- Pressed by a finger to release the handle of a drive tray: it must drive a catch 2.5 mm to the left.
- Datum: the button's own axis (x, z) and the flat foil behind it (y = 0, rearward positive); mm.
- Opening in the front housing: 10.9 wide, 10.5 high; inner face at y = -8.5. Behind it the space is 11 wide and 12.4 high.
- Housing face: y = -11.4. A finger recess 13.8 wide is sunk in it; round the opening its floor is at y = -10.3. A flat object pressed on the housing face must not free the catch, which lets go after 1.2 of travel.
- Catch: a bar within z = ±4.6, with a 45 degree ramp from (x 0, y -4.8) to (3.2, -1.6). A 3.5 mm coil spring lies along its middle, z = 0, and pushes it right with 2.4 to 3.9 N.
- The foil can take the end stop.
- Visible plastic: UL 94 V-0.
- 300,000 a year.

A press toward the rear has to become a movement to the left, so the button carries 45 degree wedges that meet the catch's ramp. There are two, above and below the spring, starting 3.2 from the middle. The push stays balanced and the coil runs free between them.

The cap is 10.6 × 10.2, with 0.15 play in its opening. Its face stands at y = -11.8, only 0.4 proud of the housing, so a flat object can't push it the 1.2 that frees the catch.

A shoulder 12 high and 1 thick is taller than the opening and keeps the button in. Two legs, above and below the catch's bar, guide it and meet the foil after 2.5 of travel.

It is moulded in PC-ABS V0, parted at the shoulder. Coring from behind leaves the face 1.6 thick, near the thickness of the side walls, so that it doesn't sink.

The part in FreeCAD (millimetres):

```python
"""Button. Its axis stands at x = -40 here; y and z are the brief's."""

import math

import FreeCAD as App
import Part
from FreeCAD import Vector

DRAFT = 0.6
WALL = 1.6
RIB = 1.4
BUTTON_X = -40
BUTTON = (10.6, 10.2)
BUTTON_Y = -11.8
PLAY = 0.2
RECESS_Y = -9.6
TRAVEL = 2.5
LATCH_HALF = 6
BAR_HALF = 4.6
SHOULDER_Y = RECESS_Y + 1.1
RAMP_AT, WEDGE_RISE, WEDGE_W, WEDGE_IN = (BUTTON_X - 0.5, -5.3), 1, 3, 3.2


def rounded(width, height, radius, back_y, front_y):
    """A block with rounded corners, drafted toward the front and filleted there."""
    x, z = width / 2 - radius, height / 2 - radius
    depth = back_y - front_y
    tip = radius - lean(depth)
    upright = Part.makeWedge(
        -x, front_y, -z - tip, -z - radius, -x,
        x, back_y, z + tip, z + radius, x,
    )
    level = Part.makeWedge(
        -x - tip, front_y, -z, -z, -x - radius,
        x + tip, back_y, z, z, x + radius,
    )
    # a quarter cone for each corner
    quarter = Part.makeCone(radius, tip, depth, Vector(0, 0, 0), Vector(0, 0, 1), 90)
    quarter = quarter.rotated(Vector(0, 0, 0), Vector(1, 0, 0), 90)
    corners = [
        quarter.rotated(Vector(0, 0, 0), Vector(0, 1, 0), angle).translated(
            Vector(side_x * x, back_y, side_z * z)
        )
        for angle, side_x, side_z in ((0, 1, 1), (90, 1, -1), (180, -1, -1), (270, -1, 1))
    ]
    block = upright.fuse([level] + corners).removeSplitter()
    front = [e for e in block.Edges if abs(e.CenterOfMass.y - front_y) < 1e-4]
    return block.makeFillet(0.4, front).translated(Vector(BUTTON_X, 0, 0))


def lean(depth, draft=DRAFT):
    return abs(depth) * math.tan(math.radians(draft))


rim_y = SHOULDER_Y + 1
ramp_x, tip_y = RAMP_AT[0], RAMP_AT[1] + WEDGE_RISE
left, right = BUTTON_X - BUTTON[0] / 2, BUTTON_X + BUTTON[0] / 2

button = rounded(*BUTTON, 0.9, SHOULDER_Y, BUTTON_Y)

# shoulder that keeps it in
shoulder = Part.makeBox(BUTTON[0], 1, 2 * LATCH_HALF, Vector(left, SHOULDER_Y, -LATCH_HALF))

# legs that guide it and bottom on the foil
leg_in = BAR_HALF + PLAY
leg_lean = lean(rim_y + TRAVEL)
leg = Part.makeWedge(
    left, rim_y, leg_in, leg_in + leg_lean, left + leg_lean,
    right, -TRAVEL, LATCH_HALF, LATCH_HALF - leg_lean, right - leg_lean,
)
legs = [leg, leg.mirror(Vector(0, 0, 0), Vector(0, 0, 1))]

recess = rounded(BUTTON[0] - 2 * RIB, 2 * WEDGE_IN, 0.5, rim_y, BUTTON_Y + WALL)

# two wedges drive the catch, on the button's middle line and either side of the spring
profile = [
    (ramp_x, rim_y),
    RAMP_AT,
    (ramp_x + WEDGE_RISE, tip_y),
    (ramp_x + WEDGE_W - lean(tip_y - rim_y), tip_y),
    (ramp_x + WEDGE_W, rim_y),
]
outline = Part.makePolygon([Vector(x, y, WEDGE_IN) for x, y in profile + profile[:1]])
wedge = Part.Face(outline).extrude(Vector(0, 0, LATCH_HALF - WEDGE_IN - 0.5))
wedges = [wedge, wedge.mirror(Vector(0, 0, 0), Vector(0, 0, 1))]

button = button.fuse([shoulder] + legs).cut(recess).fuse(wedges).removeSplitter()

# the feet of the wedges, where they stand on the rim
feet = [
    e
    for e in button.Edges
    if abs(e.CenterOfMass.y - rim_y) < 0.01
    and min(abs(e.CenterOfMass.x - x) for x in (ramp_x, ramp_x + WEDGE_W)) < 0.01
]
result = button.makeFillet(0.4, feet)
Part.show(result)
```
